In a walking robot's left hip, two micro servos stand side by side. This part closes the hip from above and holds both. The datum is the vertical swing axis at the servos' top face, with X outward.

- Swing servo: a gear tower of 11.4 mm diameter rises 3.9 mm at the origin, with a 5 mm wide lobe running to Y = −8.3.
- Lift servo: its case covers X = 6 to 18. An ear, 12 × 2.5 mm, rises 4.65 mm, centred at (12, 2.75).
- Two posts at (22, −2) and (−10, −2), tapped M2, end 0.5 mm below the datum. Raised countersunk M2 × 8 screws fit them.
- Room: 5.5 mm above the datum, and up to Y = 13.5.
- The lift servo reacts with up to 0.18 N m and must not rattle. Servo heights vary by 0.1 mm.
- 3,000 a year, assembled by pupils, with no hand fitting. Indoor use.

At 3,000 a year, with seats that must fit untouched, a small ABS moulding suits. It is a 3 mm plate with 1° of draft on its outer edge and lands. The opening, its ribs and the screw holes are straight, which so short a depth allows.

The gear tower ends at X = 5.7 and the ear begins at X = 6, so no wall fits between them. One keyhole-shaped opening takes both, with 0.15 mm of play all round. Eight small crush ribs, 0.04 mm tight, take up that play: five on the ear and three on the tower. Each starts in a ramp, so the servos find their way in.

The posts end 0.5 mm low. Two lands 0.3 mm high under the plate leave 0.2 mm for the screws to pull down, which clamps the plate on both cases. The lands then seat on the posts and stop it bending further. A servo 0.1 mm shorter is still clamped.

Countersinks take the screw heads, so only their 0.5 mm domes stand above the plate.

The part in build123d (millimetres):

```python
"""Upper cheek left."""

import math
from build123d import *

SHEET = 3  # thickness of the leg's acrylic shin; this part is ABS
M2_HOLE = 2.2
DRAFT, LEAD_IN, EDGE_R = 1, 0.3, 0.4  # on the mouldings
SERVO_W = 12
EAR_Z = 15.9
EAR_T = 2.5
TOWER_D = 11.4
IDLER_D = 5
IDLER_X = 5.8
LIFT_X = SERVO_W
SERVO_BACK = SHEET / 2 - EAR_Z  # Y of the lift servo's base, set so that the shin is centred on the swing axis
POST_PITCH = 32
POST_Y = -2
LAND_D, LAND_H, LAND_ROOT = 4.4, 0.3, 0.2  # under the upper cheek; they seat on the posts before the cheek is bent too far
POSTS = [(LIFT_X / 2 + way * POST_PITCH / 2, POST_Y) for way in (1, -1)]
UPPER_T = 3
SEAT_PLAY = 0.15  # round each servo, between the ribs
RIB_R, RIB_CRUSH, RIB_RAMP = 0.6, 0.04, 0.5  # crush ribs in every seat take up that play
EAR_RIB_X = 4.2
TOWER_RIB_ANGLES = (100, 180, 315)
SINK_D = 3.8
CHEEK_FRONT = [(11, -5, 6), (25, -5, 3), (25, 6.3, 5.5), (9, 6.3, 12), (-3.5, 10, 8), (-13, 2, 4), (-13, -4.5, 3)]  # x, y, radius
UPPER_BACK = [(-3, -11.8, 4), (3, -11.8, 4)]
Z = Vector(0, 0, 1)


def polar(length, angle):
    return Vector(length, 0).rotate(Axis.Z, angle)


def nearest(shapes, point):
    return shapes.sort_by_distance(Vector(point))[0]


def cheek_outline(back):
    corners = CHEEK_FRONT + back
    with BuildSketch() as outline:
        with BuildLine():
            FilletPolyline(*[c[:2] for c in corners], radius=[c[2] for c in corners], close=True)
        make_face()
    return outline.sketch


EAR_SLOT = (LIFT_X, SERVO_BACK + EAR_Z + EAR_T / 2)


def inner_face(cheek):
    """The face that lies on the servos."""
    return cheek.faces().filter_by_position(Axis.Z, -0.01, 0.01).sort_by(SortBy.AREA)[-1]


def servo_seat(cheek):
    """The edge of the opening that takes the lift servo's ear."""
    return nearest(inner_face(cheek).inner_wires(), EAR_SLOT)


def rib_at(x, y, angle):
    """The centre of the crush rib that bears on a servo at x, y, from the side at that angle."""
    return Vector(x, y) + polar(RIB_R - RIB_CRUSH, angle)


EAR_RIBS = [rib_at(EAR_SLOT[0] + SERVO_W / 2, EAR_SLOT[1], 0),
            *[rib_at(EAR_SLOT[0] + s * EAR_RIB_X, EAR_SLOT[1] + t * EAR_T / 2, 90 * t) for s in (-1, 1) for t in (-1, 1)]]
TOWER_RIBS = [polar(TOWER_D / 2 + RIB_R - RIB_CRUSH, angle) for angle in TOWER_RIB_ANGLES]


def crush_ribs(centres, mouth, floor):
    """Round ribs from the floor of a seat to its mouth, where they run out in a ramp."""
    inward = math.copysign(1, floor - mouth)
    start = mouth + inward * LEAD_IN
    with BuildPart() as rib:
        with BuildSketch(Plane.XZ):
            Polygon((0, start), (RIB_R / 2, start), (RIB_R, start + inward * RIB_RAMP), (RIB_R, floor), (0, floor), align=None)
        revolve(axis=Axis.Z)
    return [Pos(centre) * rib.part for centre in centres]


outline, ribs = cheek_outline(UPPER_BACK), crush_ribs(EAR_RIBS + TOWER_RIBS, 0, UPPER_T)
with BuildPart() as cheek:
    extrude(outline, amount=UPPER_T, dir=Z, taper=DRAFT)
    fillet(cheek.faces().sort_by(Axis.Z)[-1].edges(), EDGE_R)
    with BuildSketch() as keyhole:  # round the swing servo's gear tower and the lift servo's upper ear
        Circle(TOWER_D / 2 + SEAT_PLAY)
        with Locations((0, -IDLER_X / 2)):
            SlotCenterToCenter(IDLER_X, IDLER_D + 2 * SEAT_PLAY, rotation=90)
        with Locations((LIFT_X + SERVO_W / 2 + SEAT_PLAY, EAR_SLOT[1])):
            Rectangle(LIFT_X + SERVO_W / 2, EAR_T + 2 * SEAT_PLAY, align=(Align.MAX, Align.CENTER))
        fillet([v for v in keyhole.vertices() if 0 < v.X < LIFT_X and v.Y > 0.5], 0.5)
    extrude(amount=UPPER_T, mode=Mode.SUBTRACT)
    chamfer(servo_seat(cheek.part).edges(), LEAD_IN)
    add(ribs)
    with BuildSketch():
        with Locations(POSTS):
            Circle(LAND_D / 2)
    extrude(amount=-LAND_H, taper=DRAFT)
    fillet([nearest(inner_face(cheek.part).edges(), post) for post in POSTS], LAND_ROOT)
    with Locations([(x, y, UPPER_T) for x, y in POSTS]):
        CounterSinkHole(M2_HOLE / 2, SINK_D / 2 + 0.1, counter_sink_angle=90)

result = cheek.part
```
